A 280 mm plastic fan sits on a steel motor shaft, held by one nut. The bush between them takes the nut's clamping force and passes the torque on. 3,000 are needed a year.

Distances run from the shaft's shoulder toward its tip.

- Shaft: 8 mm diameter up to 17.5 mm, with a flat 3 mm from the axis; then an M5 thread. The shoulder is 14 mm across.
- Nut: an M5 lock nut on a washer 15 mm wide, 2 mm thick, with a 5.3 mm hole. Clamping force about 3 kN.
- Fan: its plastic boss, 21 mm outside, is formed round the bush from 0.5 to 17.5 mm. It must neither turn nor slide on the bush, and must not be clamped.
- Torque 0.44 N·m, 0.8 N·m at peak, at 2,400 rpm.
- The fan has a tip gap of only 4 mm, so it must run true.
- Warm, dusty air, up to 51 °C.

Polypropylene creeps under a tight nut, so metal must fill the whole distance from shoulder to washer. I turn the bush from 14 mm hexagonal brass bar, which cuts freely and already has the shape that stops the fan from turning.

It is 18 mm long. The shaft's 8 mm seat ends at 17.5 mm, so the washer always lands on the bush and never on the shaft's step. The fan's boss ends 0.5 mm short at both ends.

Both ends are turned down to 13 mm over 3 mm. The plastic closes over the hexagon's shoulders there and cannot slide off. About 74 mm² is left on each end face: 3,000 / 74 = 41 MPa, which brass carries easily.

The bore is 8.04 mm with its flat at 3.02 mm, just 0.02 mm of play on each face. That keeps the fan true and lets the shaft's flat drive it. A broach cuts this D shape after drilling.

The model, in build123d:

```python
"""Fan bush. The fan is moulded over its hexagon. Nut and shoulder bear on brass alone, and its broached bore takes the shaft's flat."""

from build123d import *

CUT = Mode.SUBTRACT
BREAK = 0.3
FAN_SHAFT = 8
FAN_FLAT = 3
FAN_SEAT = 18
FAN_BUSH_FLATS = 14
FAN_BUSH_D = 13
FAN_BUSH_END = 3
FAN_PLAY = 0.02


def outline(plane, points):
    """A sketch through corners (u, v) or (u, v, radius)."""
    with BuildSketch(plane) as sketch:
        Polygon(*[p[:2] for p in points], align=None)
        for u, v, r in (p for p in points if len(p) == 3):
            fillet(sketch.vertices().sort_by_distance((u, v, 0))[0], r)
    return sketch.sketch


def turn(profile, place=Pos(), mode=Mode.ADD):
    """Revolves corners (r, z) about the place's z."""
    revolve(outline(Plane(place * Plane.XZ.location), profile), Axis(place), mode=mode)


def closed(profile, r=0):
    """A turned profile, shut at the radius r."""
    return [(r, profile[0][1]), *profile, (r, profile[-1][1])]


def hexagon(flats, lo, hi, mode=Mode.ADD):
    with BuildSketch(Plane.XY.offset(lo)) as sketch:
        RegularPolygon(flats / 2, 6, major_radius=False)
    extrude(sketch.sketch, hi - lo, mode=mode)


def bush_end(z, way):
    """An end of the fan's bush, from its face to the corners of the hexagon."""
    r, step = FAN_BUSH_D / 2, z - way * FAN_BUSH_END
    return [(r - BREAK, z), (r, z - way * BREAK), (r, step), (0.6 * FAN_BUSH_FLATS, step)]


def bush_form():
    with BuildPart() as part:
        from_hexagon(FAN_BUSH_FLATS, bush_end(FAN_SEAT, 1) + bush_end(0, -1)[::-1])
    return part.part


def from_hexagon(flats, profile):
    turn(closed(profile))
    hexagon(flats, profile[-1][1], profile[0][1], Mode.INTERSECT)


form = bush_form()
with BuildPart() as part:
    add(form)
    with BuildSketch():
        Circle(FAN_SHAFT / 2 + FAN_PLAY)
        split(bisect_by=Plane.YZ.offset(FAN_FLAT + FAN_PLAY), keep=Keep.BOTTOM)
    extrude(amount=FAN_SEAT, mode=CUT)

result = part.part
```
